A floating battery case has to stay dry when waves wash over the joint between its hull and its thin, slightly flexible lid. From the case's centre, in mm, the hull's opening is 244 × 282 with round corners, the lid's raised part is 240 × 278, and its flange is 322 × 366, trimmed at each corner along a line through (88, 166), (112, 150) and (134, 140). Ten M5 bolts stand at (±38, ±157), (±125, ±112) and (±137, 0), each with a nut 8 across flats that stops the lid 2.5 above the deck, and the case is opened by hand for service; 1,200 a year.

A hard rubber would push the thin lid up between its bolts. Closed-cell EPDM sponge follows the lid and soaks up no water. At 4 mm thick it is squeezed to 2.5 mm, by 37 percent, and the nuts prevent more however hard someone tightens.

The ring is cut in one piece on a steel-rule die, so no joint can leak. It measures 296 × 338 mm outside and 242 × 280 mm inside. Its outer corners are rounded to 40 mm, so that less than 3 mm of them shows where the lid is trimmed.

Ten holes of 10.6 mm clear the nuts, which are 9.2 mm across their corners. The seal has to lie inside the bolts, because water can come in through their holes. Nearly 10 mm of sponge bears on the hull inside even the tightest of them.

CAD program (OpenSCAD, mm):

```openscad
// Case gasket.

$fn = 96;

CASE_DOME = [120, 139, [105, 122], 42];
KNOBS = [for (s = [-1, 1], p = [[38, -157], [125, -112], [137, 0], [125, 112], [38, 157]]) [s * p.x, p.y]];
GASKET_T = 4;
eps = 0.01;

// An outline of four arcs with round corners; with inset, a parallel to it.
module barrel(half_x, half_y, corner, r, inset = 0) {
    x = corner.x;
    y = corner.y;
    side_r = (y * y / (half_x - x) + half_x - x) / 2;
    end_r = (x * x / (half_y - y) + half_y - y) / 2;

    offset(r = r - inset, $fn = 360)
        intersection() {
            for_side(half_x - side_r, side_r - r);
            rotate(90) for_side(half_y - end_r, end_r - r);
        }
}

// The lens between two large arcs that face each other along x.
module for_side(centre, radius) {
    intersection() {
        translate([centre, 0]) circle(radius, $fn = 1440);
        translate([-centre, 0]) circle(radius, $fn = 1440);
    }
}

difference() {
    linear_extrude(GASKET_T)
        barrel(148, 169, [131, 147], 40);
    translate([0, 0, -eps])
        linear_extrude(GASKET_T + 2 * eps) {
            barrel(CASE_DOME[0], CASE_DOME[1], CASE_DOME[2], CASE_DOME[3], -1);
            for (p = KNOBS)
                translate(p) circle(5.3);
        }
}
```
